Jet water from the bank reaches an underwater crawler by one hose, and enters a steel pipe on its back through this connection.

- Pipe: mild steel, 22 mm outside, 2.5 mm wall, with a 12 mm hole in its top.
- Hose: swivel nut with a G1/2 female thread, fitted and removed on site from above.
- The pipe feeds two nozzles bored 3 mm; the connection must not throttle them.
- The joint to the pipe must be watertight and take the hose's tugs.
- It is wet all the time and often muddy.
- One is needed per machine, 60 a year.

A plain stub welded to the pipe is enough, turned from S235 bar so that it welds to the mild steel, and painted with the pipe. A spigot of 11.8 mm drops into the 12 mm hole and holds the stub in place for welding.

Above it a base 16 mm across and 8 mm high takes the seam. An 18 mm neck follows, into which the thread runs out, so the G1/2 thread begins 12 mm above the pipe, away from the weld. The thread is 10.5 mm long, and a taper at its end helps the nut to start.

The base is narrower than the neck because it is flat underneath and the pipe is round. A base 24 mm across would stand out 1 mm past the pipe on each side, over a gap that opens to 11 mm, and the seam would not close. At 16 mm the gap at its rim is 3.5 mm at most, and the weld can fill it in to the spigot, all the way round.

The bore is 8.5 mm. Its 57 mm² is four times the area of the two nozzles together, so the nozzles set the flow. Round it the neck keeps a 4.7 mm wall, and the base 3.75 mm, against tugs on the hose.

The model, in CadQuery:

```python
"""Water inlet."""

import cadquery as cq

G12 = 20.96
BRANCH_HOLE = 12

# (diameter, z) points of the half section
BRANCH = [(BRANCH_HOLE - 1, -3), (BRANCH_HOLE - 0.2, -2.6), (BRANCH_HOLE - 0.2, 0)]  # the spigot of a branch, in the pipe's wall
INLET_LINES = [*BRANCH, (16, 0), (16, 8), (18, 8), (18, 12), (G12, 12), (G12, 22.5), (18, 24), (8.5, 24), (8.5, -3)]  # G1/2 for the water hose; the base is narrow, so that the weld fills the gap over the round pipe

result = (
    cq.Workplane("XZ")
    .polyline([(d / 2, z) for d, z in INLET_LINES])
    .close()
    .revolve(360, (0, 0, 0), (0, 1, 0))
)
```
